On top of a helicopter drone's aluminium gearbox, a housing carries the vertical shaft of the lower rotor in two taper roller bearings of 100 × 140 × 25 mm. Heights count from the gearbox's centre: the cover has a 156 mm bore, its top face at 76 and eight M8 threads on an 88 mm radius; the bearings' cups lie from 61.5 to 81.5 and from 254 to 274, back to back with the space between them, a 110 × 140 × 12 mm shaft seal ends at 295, and an oil jet with an M14 × 1.5 thread enters at 98. The rotor lifts with up to 10.5 kN and pushes sideways with 1.5 kN at height 507, the oil reaches 100 °C, and 24 housings are needed a year.

Heat decides the material. In aluminium a 140 mm seat would grow away from its steel cup by 11 × 10⁻⁶ × 140 × 80 = 0.12 mm between 20 and 100 °C, more than a 0.09 mm press fit holds. In 42CrMo4 seat and cup grow together, so 0.03 mm of grip is enough and the bearings keep their preload.

All main faces are round about one axis, so I turn it. A 130 mm bore between the seats leaves 5 mm shoulders behind the cups. The upper seat runs on to the top and takes the seal too.

Steel is heavy, so the wall between the bearings is only 3 mm. The side force gives 1.5 kN × 425 mm = 640 N·m at the flange, about 16 MPa in that tube; the lift enters below it.

The flange is 6 mm thick. Above it a band of 150 mm diameter leaves the oil jet 8.5 mm of thread.

CAD program (CadQuery, mm):

```python
"""Mast tower. Of steel, so that the large cups stay tight and keep their preload when the gearbox is warm."""

import cadquery as cq

LEAD_IN = 0.5  # chamfer on turned ends and on the mouths of seats
PILOT_PLAY = 0.04  # off the diameter of each spigot and running journal
CONE_GRIP = 0.03
CLEAR = {3: 3.4, 4: 4.5, 5: 5.5, 6: 6.6, 8: 9, 10: 11, 12: 13.5, 16: 17.5, 20: 22}

PORT_D, SPOT_D = 14, 24

TAPER_100 = (100, 140, 25)
SHIM = 0.5  # chosen on fitting: one shim of each shaft sets the mesh, another the bearings' preload
WHEEL_BACK = 56
CASE_H = 66
COVER_TOP = CASE_H + 10
TOWER_PILOT = 156
TOWER_FLANGE_D = 200
TOWER_TOP = 295
TOP_BEARING_Z = 254
TOWER_BORE = 130
TOWER_SEAT = TAPER_100[1] - CONE_GRIP
LOW_BEARING_Z = WHEEL_BACK + SHIM
TOWER_FLANGE_TOP, TOWER_BAND_D, TOWER_WALL, TOWER_JET_Z, TOWER_SPOT = COVER_TOP + 6, 150, 3, 98, 1.5
MAST_TOWER = [
    (TOWER_SEAT, WHEEL_BACK + 5),
    (TOWER_PILOT - PILOT_PLAY, WHEEL_BACK + 5),
    (TOWER_PILOT - PILOT_PLAY, COVER_TOP),
    (TOWER_FLANGE_D, COVER_TOP),
    (TOWER_FLANGE_D, TOWER_FLANGE_TOP),
    (TOWER_BAND_D, TOWER_FLANGE_TOP),
    (TOWER_BAND_D, 112),
    (TOWER_BORE + 2 * TOWER_WALL, 118),
    (TOWER_BORE + 2 * TOWER_WALL, TOP_BEARING_Z - 10),
    (147, TOP_BEARING_Z - 5),
    (147, TOWER_TOP),
    (TOWER_SEAT, TOWER_TOP),
    (TOWER_SEAT, TOP_BEARING_Z),
    (TOWER_BORE, TOP_BEARING_Z),
    (TOWER_BORE, LOW_BEARING_Z + TAPER_100[2]),
    (TOWER_SEAT, LOW_BEARING_Z + TAPER_100[2]),
]

# The turned body, with its ends, bore and flange rim chamfered
tower = (
    cq.Workplane("XZ")
    .polyline([(d / 2, z) for d, z in MAST_TOWER])
    .close()
    .revolve(360, (0, 0), (0, 1))
    .faces("<Z or >Z")
    .edges()
    .chamfer(LEAD_IN)
    .edges(cq.selectors.RadiusNthSelector(0))
    .chamfer(LEAD_IN)
    .edges(cq.selectors.RadiusNthSelector(-1))
    .chamfer(LEAD_IN)
)

# Flange screws
tower = (
    tower.copyWorkplane(cq.Workplane("XY", origin=(0, 0, TOWER_FLANGE_TOP)))
    .polarArray(88, 22.5, 360, 8)
    .hole(CLEAR[8], TOWER_FLANGE_TOP - COVER_TOP)
)

# A port M14 x 1.5 to ISO 9974-1 in a spot face, drilled inwards from the flange's radius
port_plane = cq.Plane(origin=(-TOWER_FLANGE_D / 2, 0, TOWER_JET_Z), xDir=(0, 1, 0), normal=(-1, 0, 0))
tower = tower.copyWorkplane(cq.Workplane(port_plane)).cboreHole(
    PORT_D,
    SPOT_D,
    (TOWER_FLANGE_D - TOWER_BAND_D) / 2 + TOWER_SPOT,
    (TOWER_FLANGE_D - TOWER_BORE) / 2 + TOWER_SPOT,
)

result = tower
```
